When someone pulls the robot's battery out to the rear, its front end mustn't tip up or catch the wiring above. Design the cover that prevents both; we build 200 robots a year.

Datum: the robot's centre, at the top of four steel seat plates. The pack is 116 wide and lies from y = −190 to 210, with its top at 80.5. It weighs 100 N and pivots on its tray's end at y = 210. The motor driver hangs at 87. A post 16 across stands in front of the pack at (0, −198.2) and reaches higher than the driver's underside. Its M6 screw passes through a 6.6 mm hole.

The seats begin at x = ±67 and cover |y| from 112 to 238. They have M4 threads at (±77, −179), (±77, 179) and (±77, 192). M6 screw heads, 10 across, stand on them at (±76, ±121). A 7 mm motor lead on each side, at x = ±80 and |y| up to 65, moves up and down with its wheel.

With 300 mm of the pack out and nobody holding it, its weight acts 100 mm beyond the pivot and its front end lies 100 mm inside. The front end therefore presses up with the pack's own 100 N. A roof over the whole length takes that. Further out the force rises steeply, so the pack must then be held by hand.

The cover is a hat section, laser-cut from 1.5 mm aluminium and bent four times. It is 396 long, from y = −188 to 208. Its roof lies 1.5 mm above the pack and its sides 2.25 mm away. As the pack is nearly as wide as the roof, it bears close to the sides, where the sheet is stiff. The top ends at 83.5, which leaves 3.5 mm under the motor driver.

Each end stops 2 mm short of the pack's. At the pack's full length, the roof's front edge would lie only 0.2 mm from the post, which can stand 0.3 mm off in its screw hole, so the cover might not go in. The shorter roof leaves 2.2 mm. At the rear, the sides stay clear of the pack's face plate, which lies at y = 210. That costs no support, as the pack presses on the roof only behind y = 10, and is held by hand long before its front end reaches y = 208.

The feet reach out to x = ±88 and take six M4 screws. Between y = −105 and 105 the feet and the lowest 12 mm of the sides are cut away, so the motor leads can swing. Four 12 mm holes clear the M6 heads.

The part in CadQuery (millimetres):

```python
"""Battery cover."""

import cadquery as cq

PLATE = 4
CASTER_H = 97
SEAT_X = 130
SEAT_Y = 175
SEAT_POSTS = 54
SEAT_TOP = CASTER_H + PLATE
BATTERY, BATTERY_Y, BATTERY_Z = (116, 400, 120), 10, 61.5
EAR_X = 77
ANGLE_HOLES_Y = (179, 192)
COVER_T, COVER_GAP, COVER_FOOT, COVER_ARCH = 1.5, 1.5, 88, (210, 12, 4)
COVER_SHORT = 2  # each end stops so far short of the pack's, clear of the post in front and the face plate behind
CLEAR = {2.5: 2.9, 3: 3.4, 4: 4.5, 5: 5.5, 6: 6.6, 8: 9}


def two(x, y):
    return [(-x, y), (x, y)]


def four(x, y):
    return two(x, -y) + two(x, y)


ANGLE_SCREW_XY = [p for y in ANGLE_HOLES_Y for p in two(EAR_X, y)]
COVER_SCREW_XY = two(EAR_X, -ANGLE_HOLES_Y[0])
COVER_WIDTH = BATTERY[1] - 2 * COVER_SHORT
COVER_TOP = BATTERY_Z + BATTERY[2] + COVER_GAP + COVER_T - SEAT_TOP
COVER_WALL = BATTERY[0] / 2 + 3  # to the middle of the sheet


def fold():
    """Sheet with square bends, of inside radius COVER_T, and with rounded corners."""
    t = COVER_T
    inner, outer = COVER_WALL - t / 2, COVER_WALL + t / 2
    half = [
        (inner, COVER_TOP - t),
        (inner, 0),
        (COVER_FOOT, 0),
        (COVER_FOOT, t),
        (outer, t),
        (outer, COVER_TOP),
    ]

    def at_bend(e):
        return abs(e.Center().x) < COVER_FOOT - 1

    def inside(e):
        return t / 2 < e.Center().z < COVER_TOP - t / 2

    return (
        cq.Workplane("XZ")
        .polyline(half + [(-x, z) for x, z in half[::-1]])
        .close()
        .extrude(COVER_WIDTH / 2, both=True)
        .edges("|Y")
        .filter(lambda e: at_bend(e) and inside(e))
        .fillet(t)
        .edges("|Y")
        .filter(lambda e: at_bend(e) and not inside(e))
        .fillet(2 * t)
        .edges("|Z and (<X or >X)")
        .fillet(3)
    )


def make_battery_cover():
    """Stands on the seat plates. The origin is the middle of its length, at y = 10 from the robot's centre.
    It keeps the battery's front end down until 300 mm are out, and the leads off it; the motors' leads swing in its arches."""
    length, rise, corner = COVER_ARCH
    seat_screws = four(SEAT_X - SEAT_POSTS, SEAT_Y - SEAT_POSTS)
    arches = (
        cq.Workplane("XY")
        .box(2 * COVER_FOOT, length, 2 * rise)
        .edges("|X")
        .fillet(corner)
        .translate((0, -BATTERY_Y, 0))
    )
    cover = fold().cut(arches)
    for d, points in ((CLEAR[4], ANGLE_SCREW_XY + COVER_SCREW_XY), (12, seat_screws)):
        holes = (
            cq.Workplane("XY", origin=(0, -BATTERY_Y, 0))
            .pushPoints(points)
            .circle(d / 2)
            .extrude(COVER_T)
        )
        cover = cover.cut(holes)
    return cover


result = make_battery_cover()
```
